This part closes the drive end of a servo motor and carries it on the machine: measured back from the mounting face, it has an 80 j6 pilot 3 mm high, takes four M6 screws with 12 mm washers on a 100 mm circle at 45° (IEC flange FF100), and holds a 52 × 15 mm bearing from 14.4 to 29.4 mm, preloaded by a 2.4 mm high wave washer on a bore circlip. At 47 mm the stator housing butts against it, with a spigot 82.97 mm across and 5 mm long, an O-ring 83 × 1, and four M4 screws on a 90.5 mm circle at 60°, 120°, 240° and 300°; winding heads 77 mm across reach forward to 31.9 mm. It sees 930 N across the bearing, 20 N m of torque and oil weeping in along the shaft, in 5,000 motors a year.

Flange, bearing hub and winding room make one A380 die casting, parted at the flange face. Flange face, pilot and bearing seat are turned in one chucking, so the shaft runs true to the machine.

The hub is 62 mm outside, a 5 mm wall round the bearing, and six webs tie it to the outer wall against the 930 N. The round body is at most 43.9 mm in radius, which leaves 6.07 mm round each mounting screw for its washer. The flange is 6 mm thick.

The rear seat is 83 mm across and 5.5 mm deep, so the spigot never bottoms. A rebate 0.8 mm deep squeezes the O-ring by a fifth. The M4 threads lie outside that rebate.

A 2.5 mm drain at 7.5 mm, ahead of circlip and bearing, runs out through a web, so the oil that it takes never crosses the winding room. It lies at 270°, on the lowest line of the bore with the motor's Y axis up, and the six webs are set so that one stands there. At 240°, 30° off the bottom, oil would stand 2.9 mm deep before it ran out. That oil would lie against the bearing's outer ring, whose sliding fit is no seal, and could creep past it to the windings. Four M3 holes in the pilot's face end blind in bosses.

The model, in build123d:

```python
"""Front shield."""

import functools
import math
from build123d import *

FLANGE, FLANGE_T, FLANGE_CORNER_D, FLANGE_CORNER_R = 89, 6, 120, 3
BOLT_CIRCLE, BOLT_HOLE = 100, 7
PILOT_D, PILOT_H = 80, 3
PILOT_TAP_CIRCLE = 65
FRONT_L = 47
BODY_SECTION = (43.7, 43.7, 43.5, 5.5, 25, 27.5)  # the corners leave room for M6 mounting screws with their washers
SIDE_R, BAND_FOOT, BAND_CORNER_R, ROOT_R = 62, 33, 2, 1.8
RIB_CIRCLE, RIB_ANGLES = 88, (30, 150, 210, 330)
TIE_CIRCLE, TIE_ANGLES = 90.5, (60, 120, 240, 300)
FLUTE_X, FLUTE_R, FLUTE_DEEP = (19.3, 22.2), 0.8, 0.5
STOCK, CAST_R, LEAD_IN = 0.5, 0.8, 0.5  # machining stock and inside corners of castings; chamfer on seats
M3 = (3, 2.5, 0.5)
M4 = (4, 3.3, 0.7)
DRILL_POINT = 140
LIP_L = 1.5
SEAT_D = 83
SEAT_L = 4
REBATE_D = 85.4
REBATE_L = 0.8
FRONT_SEAT, REAR_SEAT = [[(REBATE_D, -1), (REBATE_D, REBATE_L), (SEAT_D, REBATE_L), (SEAT_D, depth)] for depth in (SEAT_L + LIP_L, SEAT_L)]
FRONT_ROOM_D = 82
FRONT_BEARING = (20, 52, 15, 28.5)
FRONT_CLIP = (2, 6.7, 4.7, 55, 7.6, 2.15)
FRONT_CLIP_Z = 10
FRONT_DRAFT, FLANGE_DRAFT, BORE_MOUTH = 0.6, 1.5, 1
FRONT_FLOOR, FRONT_HUB_D, FRONT_HUB_END = 2, 62, 31
FRONT_CORE_WAIST = (FRONT_HUB_END - PILOT_H) / 2
WEB_T, WEB_END, WEB_ANGLES, BOSS_D, BOSS_END = 3.2, 24, range(0, 360, 60), 6.6, 8
PILOT_TAP, TIE_TAP = (6, 8), (10.5, 13)  # depth of thread and of drill
ROOM_TURN = 90  # stands a web at the bottom for the drain, and brings each boss to the next one's place
DRAIN_D, DRAIN_Z, DRAIN_ANGLE = 2.5, 7.5, 270


def tan(degrees):
    return math.tan(math.radians(degrees))


def polar(radius, degrees):
    return radius * math.cos(math.radians(degrees)), radius * math.sin(math.radians(degrees))


def on_circle(diameter, angles):
    return [polar(diameter / 2, angle) for angle in angles]


DIAGONALS = (45, 135, 225, 315)
RIB_CENTRES, TIE_CENTRES = on_circle(RIB_CIRCLE, RIB_ANGLES), on_circle(TIE_CIRCLE, TIE_ANGLES)


def half_section(corners):
    """A face to revolve about Z, from corners (diameter, z) or (diameter, z, fillet radius)."""
    with BuildSketch(Plane.XZ) as half:
        Polygon(*[(corner[0] / 2, corner[1]) for corner in corners], align=None)
        for diameter, z, radius in [corner for corner in corners if len(corner) == 3]:
            fillet(half.vertices().sort_by_distance((diameter / 2, z, 0))[0], radius)
    return half.sketch


def ring_section(bore, outside, start, end, edge=0):
    """The half section of a plain ring, with its four edges chamfered if edge is given."""
    if not edge:
        return half_section([(bore, start), (outside, start), (outside, end), (bore, end)])
    return half_section([(bore, start + edge), (bore + 2 * edge, start), (outside - 2 * edge, start), (outside, start + edge),
                         (outside, end - edge), (outside - 2 * edge, end), (bore + 2 * edge, end), (bore, end - edge)])


def drill_point(diameter):
    return diameter / 2 / tan(DRILL_POINT / 2)


def drilled_hole(diameter, depth):
    """What a drill takes away below z = 0."""
    with BuildPart() as hole:
        revolve(half_section([(0, 0), (diameter, 0), (diameter, -depth), (0, -depth - drill_point(diameter))]), Axis.Z)
    return hole.part


@functools.cache
def tapped_hole(thread, thread_depth, drill_depth):
    with BuildPart() as hole:
        add(drilled_hole(thread[1], drill_depth))
        revolve(ring_section(0, thread[0], -thread_depth, 0), Axis.Z)
    return hole.part


def motor_outline(section, grow=0.0, z=0.0):
    """The motor's cross-section at z: a circle with flattened sides, two ribs a side, and a band above and below."""
    side, top, round_r, rib_r, band_top, band_foot = (size + grow for size in section)
    rib_x, rib_y = RIB_CENTRES[0]
    with BuildSketch() as flanks:
        Rectangle(2 * side + 2, 2 * rib_y)
        for way in (1, -1):
            with Locations(Location((way * (side - SIDE_R - grow), 0), 90)):
                Circle(SIDE_R + grow, mode=Mode.INTERSECT)
    with BuildSketch(Plane.XY.offset(z)) as outline:
        Circle(round_r)
        Rectangle(2 * rib_x, 2 * top - 2, mode=Mode.INTERSECT)
        add(flanks.sketch)
        for angle in RIB_ANGLES:
            with Locations(Location(polar(RIB_CIRCLE / 2, angle), angle + 180)):
                Circle(rib_r)
        band = [(band_top, -top), (band_foot, -BAND_FOOT), (band_foot, BAND_FOOT), (band_top, top)]
        Polygon(*band, *[(-x, -y) for x, y in band], align=None)
        fillet([v for v in outline.vertices() if abs(v.Y) < top - 1], ROOT_R - grow)
        fillet([v for v in outline.vertices() if abs(v.Y) > top - 0.01], BAND_CORNER_R + grow)
    return outline.sketch


def drafted_body(section, grow, start, end, angle):
    """The cross-section, larger by grow at z = start, drawn to z = end and leaning in by angle."""
    way = math.copysign(1, end - start)
    with BuildPart() as prism:
        extrude(motor_outline(section, grow, start), amount=abs(end - start), dir=(0, 0, way))
        draft(prism.faces().sort_by(Axis.Z)[1:-1], Plane((0, 0, start), z_dir=(0, 0, way)), angle)
    return prism.part


def flute_centres():
    height = BODY_SECTION[1] + FLUTE_R - FLUTE_DEEP
    return [(sx * x, sy * height) for x in FLUTE_X for sx in (1, -1) for sy in (1, -1)]


def spigot_seat(seat, face, way):
    """The seat for the housing's spigot and the rebate for its O-ring, sunk from the face at z along way."""
    return half_section([(diameter, face + way * depth) for diameter, depth in [(0, -1), *seat, (0, seat[-1][1])]])


def front_shield_room():
    """What the rear core forms: the room for the coil heads round the bearing hub, with webs and bosses left standing in it."""
    end, web_h = FRONT_L + STOCK, WEB_END - FRONT_FLOOR
    with BuildPart() as room:
        revolve(half_section([(0, end), (FRONT_ROOM_D, end), (FRONT_ROOM_D - 1.1, FRONT_FLOOR), (FRONT_HUB_D + 2, FRONT_FLOOR),
                              (FRONT_HUB_D, FRONT_HUB_END), (0, FRONT_HUB_END)]), Axis.Z)
        for angle in WEB_ANGLES:
            with BuildSketch(Plane.YZ.rotated((0, 0, angle)).offset(FRONT_HUB_D / 2 - 1)):
                with Locations((0, FRONT_FLOOR)):
                    Trapezoid(WEB_T + 2 * web_h * tan(2), web_h, 88, align=(Align.CENTER, Align.MIN))
            extrude(amount=(SEAT_D - FRONT_HUB_D) / 2 + 1, mode=Mode.SUBTRACT)
        pocket_edges = room.edges().filter_by_position(Axis.Z, 0, WEB_END - 1)
        fillet([edge for edge in pocket_edges if edge.bounding_box().max.Z < WEB_END + 1 and abs(edge.center().Y) > 0.01], CAST_R)
        with Locations(*[(x, y, FRONT_FLOOR) for x, y in on_circle(PILOT_TAP_CIRCLE, DIAGONALS)]):
            Cone(BOSS_D / 2 + 0.4, BOSS_D / 2, BOSS_END - FRONT_FLOOR, align=(Align.CENTER, Align.CENTER, Align.MIN), mode=Mode.SUBTRACT)
    return room.part


def front_shield_casting():
    """The die parts at the flange face; the core for the bearing seat is drawn to both sides."""
    end, body_l = FRONT_L + STOCK, FRONT_L + STOCK - FLANGE_T
    bore = FRONT_BEARING[1] - STOCK
    with BuildPart() as casting:
        with BuildSketch(Plane.XY.offset(-STOCK)) as flange:
            Rectangle(FLANGE, FLANGE)
            Circle(FLANGE_CORNER_D / 2, mode=Mode.INTERSECT)
            fillet(flange.vertices(), FLANGE_CORNER_R)
        extrude(amount=FLANGE_T + STOCK, taper=FLANGE_DRAFT)
        add(drafted_body(BODY_SECTION, (FRONT_L - FLANGE_T) * tan(FRONT_DRAFT), FLANGE_T, end, FRONT_DRAFT))
        revolve(half_section([(0, -STOCK), (PILOT_D + 3 * STOCK, -STOCK), (PILOT_D + 2 * STOCK, -PILOT_H - STOCK), (0, -PILOT_H - STOCK)]), Axis.Z)
        for x, y in flute_centres():
            lean = Vector(0, math.copysign(tan(FRONT_DRAFT), y), -1)
            with BuildSketch(Plane.XY.offset(end)):
                with Locations((x, y)):
                    Circle(FLUTE_R)
            extrude(amount=body_l * lean.length, dir=lean, mode=Mode.SUBTRACT)
        with Locations(Location((0, 0, 0), (0, 0, ROOM_TURN))):
            add(front_shield_room(), mode=Mode.SUBTRACT)
        revolve(half_section([(0, -PILOT_H - STOCK), (bore, -PILOT_H - STOCK), (bore - 1.1, FRONT_CORE_WAIST), (bore, FRONT_HUB_END),
                              (0, FRONT_HUB_END)]), Axis.Z, mode=Mode.SUBTRACT)
    return casting.part


bore = FRONT_BEARING[1]
with BuildPart() as shield:
    add(front_shield_casting())
    # Flange face, pilot and bearing seat are turned in one chucking
    revolve(half_section([(0, -PILOT_H), (PILOT_D - 2 * LEAD_IN, -PILOT_H), (PILOT_D, LEAD_IN - PILOT_H), (PILOT_D, 0), (2 * FLANGE, 0),
                          (2 * FLANGE, -2 * PILOT_H), (0, -2 * PILOT_H)]), Axis.Z, mode=Mode.SUBTRACT)
    revolve(half_section([(0, -PILOT_H), (bore + 2 * BORE_MOUTH, -PILOT_H), (bore, BORE_MOUTH - PILOT_H), (bore, FRONT_HUB_END - BORE_MOUTH),
                          (bore + 2 * BORE_MOUTH, FRONT_HUB_END), (0, FRONT_HUB_END)]), Axis.Z, mode=Mode.SUBTRACT)
    revolve(ring_section(0, FRONT_CLIP[3], FRONT_CLIP_Z, FRONT_CLIP_Z + FRONT_CLIP[5]), Axis.Z, mode=Mode.SUBTRACT)
    split(bisect_by=Plane.XY.offset(FRONT_L), keep=Keep.BOTTOM)
    revolve(spigot_seat(FRONT_SEAT, FRONT_L, -1), Axis.Z, mode=Mode.SUBTRACT)
    with PolarLocations(BOLT_CIRCLE / 2, 4, 45):
        Cylinder(BOLT_HOLE / 2, 3 * FLANGE_T, mode=Mode.SUBTRACT)
    with Locations(*[Location((x, y, -PILOT_H), (180, 0, 0)) for x, y in on_circle(PILOT_TAP_CIRCLE, DIAGONALS)]):
        add(tapped_hole(M3, *PILOT_TAP), mode=Mode.SUBTRACT)
    with Locations(*[(x, y, FRONT_L) for x, y in TIE_CENTRES]):
        add(tapped_hole(M4, *TIE_TAP), mode=Mode.SUBTRACT)
    # Leak-oil drain, from the lowest line of the bore through the web at the bottom
    with BuildSketch(Plane.YZ.rotated((0, 0, DRAIN_ANGLE))):
        with Locations((0, DRAIN_Z)):
            Circle(DRAIN_D / 2)
    extrude(amount=FLANGE, mode=Mode.SUBTRACT)

result = shield.part
```
